A camera quadcopter holds its camera between two upright cheeks; this is the right one. Places are (x, z) in mm: forward of the motor square's middle, and up from the floor.
- The camera has two M2 threads on this side, 16 apart. The lower is the pivot, at (64.5, 26.5); the upper stands above it, leaning back by the tilt.
- Tilt: 10 to 40 degrees, set by hand, with an end stop both ways.
- Both screws run in silicone grommets, made for a 4.2 mm hole in a 3 mm panel, with a 3.6 mm neck.
- Main plate below, top at z 33, ending at x 52. M2 screws come up at x 36.3 and 49.3, and reach 3.5 above it. Between them is a slot 8.8 long, 3.1 wide and 1 deep, centred at x 42.8.
- Guard below the nose: M2 from below at x 73.4, face at z 20.7.
- Hood: M2 from outside at (66.4, 45.3).
- Crash: 30 N straight back on the front edge at z 32.
- 3,000 a year.

The grommets ask for a 3 mm panel, and three screws must bite into its edge. That calls for strong metal: an M2 thread leaves only 0.5 mm of wall on each side. I mill it from 7075-T6, tap it and anodise it. The edge threads are 5 to 5.5 mm deep.

The pivot is a plain 4.2 mm hole. The upper screw moves in a curved slot of the same width, 16 mm from the pivot. The slot swings 13.9 degrees each way from 25. The grommet's neck has 0.3 mm of play at each end, worth 1.1 degrees, which brings the range to 10 to 40 degrees; the slot's ends are the stops.

A key, 0.8 mm deep, stands in the main plate's slot and keeps the cheek from shifting sideways. The front edge reaches x 81, to meet a wall beside the lens. Two windows take out weight, and the outer edge of the crest has a 0.6 mm chamfer.

The part in CadQuery (millimetres):

```python
"""Camera plate right."""

import math
import cadquery as cq

PLATE_Z, PLATE_T = 30.5, 2.5
TOP = PLATE_Z + PLATE_T
M2 = 2
CAGE_XS = (36.3, 49.3)
NOSE_X = 73.4
CAGE_KEY = (39.8, 45.8)
CAGE_KEY_H = 0.8
NOSE_TOP = 20.7
CAGE_T, CAGE_CHAMFER = 3, 0.6
PIVOT, CAMERA_HOLES, TILT, TILT_SWING = (64.5, 26.5), 16, 25, 15
SLOT_SWING = TILT_SWING - 1.1  # the damper's play in the slot gives the rest
HOOD_SCREW = (66.4, 45.3)
CAGE_CREST = [(33.5, 37.2, 0), (45, 40.4, 40), (61.5, 47.7, 8), (70.5, 47.7, 5), (76.6, 41.5, 12), (81.8, 32.4, 10), (80.6, 26.2, 3), (78.2, 24.4, 0)]
CAGE_KEEL = [(76.3, 23.4, 1.2), (76.3, NOSE_TOP, 0.5), (70.5, NOSE_TOP, 0.5), (70.5, 23, 1.2), (60.6, 23, 3), (56.8, 30.4, 8), (54.6, 35, 1.2), (51.6, 35, 1.2), (51.6, TOP, 0.4),
             (CAGE_KEY[1], TOP, 1), (CAGE_KEY[1] - CAGE_KEY_H, TOP - CAGE_KEY_H, 0.4), (CAGE_KEY[0] + CAGE_KEY_H, TOP - CAGE_KEY_H, 0.4), (CAGE_KEY[0], TOP, 1)]
CAGE_WINDOWS = [[(61.4, 35.6, 2), (65.2, 41.4, 3), (70.8, 41.6, 2.5), (70.8, 30.6, 2.5), (67.2, 30.2, 2)],
                [(72.4, 40.8, 1.05), (75.4, 39.4, 2), (78.7, 32.6, 6), (78.1, 27.2, 1.5), (71.2, 25.2, 2), (67.6, 27.2, 1.05), (72.4, 30, 2.5)]]
CAGE_TAP_DEPTH = 5.5
DAMPER_HOLE = 4.2


def polar(radius, angle):
    return radius * math.cos(math.radians(angle)), radius * math.sin(math.radians(angle))


def outline(points):
    """The closed wire on XZ through a row of (x, z) or (x, z, corner radius)."""
    at, corners = [cq.Vector(p[0], p[1]) for p in points], []
    for k, p in enumerate(points):
        back, on = (at[k - 1] - at[k]).normalized(), (at[(k + 1) % len(at)] - at[k]).normalized()
        radius, half = p[2] if len(p) > 2 else 0, back.getAngle(on) / 2
        reach = radius / math.tan(half)
        mid = at[k] + (back + on).normalized() * (radius / math.sin(half) - radius) if radius else None
        corners.append((at[k] + back * reach, mid, at[k] + on * reach))
    start = corners[0][2]
    wire = cq.Workplane("XZ").moveTo(start.x, start.y)
    for a, mid, b in corners[1:] + corners[:1]:
        wire = wire.lineTo(a.x, a.y)
        if mid is not None:
            wire = wire.threePointArc((mid.x, mid.y), (b.x, b.y))
    return wire.close()


def clamp_screw_at(tilt, radius=CAMERA_HOLES):
    dx, dz = polar(radius, 90 + tilt)
    return PIVOT[0] + dx, PIVOT[1] + dz


CAGE_TAPS = [(CAGE_XS[0], TOP, 5), (CAGE_XS[1], TOP, CAGE_TAP_DEPTH), (NOSE_X, NOSE_TOP, 5.5)]  # x, z of the mouth, depth


def make_camera_plate_right():
    """Its middle plane is y = 0, its outer face looks to -y."""
    plate = (
        outline(CAGE_CREST + [(CAGE_CREST[k][0], NOSE_TOP - 2) for k in (-1, 0)])
        .extrude(CAGE_T / 2, both=True)
        .faces("<Y").edges(">Z").chamfer(CAGE_CHAMFER)  # it runs along the whole crest
    )
    keel = outline([CAGE_CREST[-1], *CAGE_KEEL, (30, TOP), (30, 15), (80, 15)])
    plate = plate.cut(keel.extrude(CAGE_T, both=True))
    for window in CAGE_WINDOWS:
        plate = plate.cut(outline(window).extrude(CAGE_T, both=True))
    for centre, diameter in ((PIVOT, DAMPER_HOLE), (HOOD_SCREW, M2)):
        plate = plate.cut(cq.Workplane("XZ").moveTo(*centre).circle(diameter / 2).extrude(CAGE_T, both=True))

    inner, outer = (
        [clamp_screw_at(TILT + k * SLOT_SWING, CAMERA_HOLES + side * DAMPER_HOLE / 2) for k in (-1, 0, 1)]
        for side in (-1, 1)
    )
    slot = (
        cq.Workplane("XZ")
        .moveTo(*inner[0])
        .threePointArc(inner[1], inner[2])
        .tangentArcPoint(outer[2], relative=False)
        .threePointArc(outer[1], outer[0])
        .tangentArcPoint(inner[0], relative=False)
        .close()
        .extrude(CAGE_T, both=True)
    )
    plate = plate.cut(slot)

    for x, z, depth in CAGE_TAPS:
        plate = plate.cut(cq.Workplane("XY", origin=(x, 0, z)).circle(M2 / 2).extrude(depth))
    return plate


result = make_camera_plate_right()
```
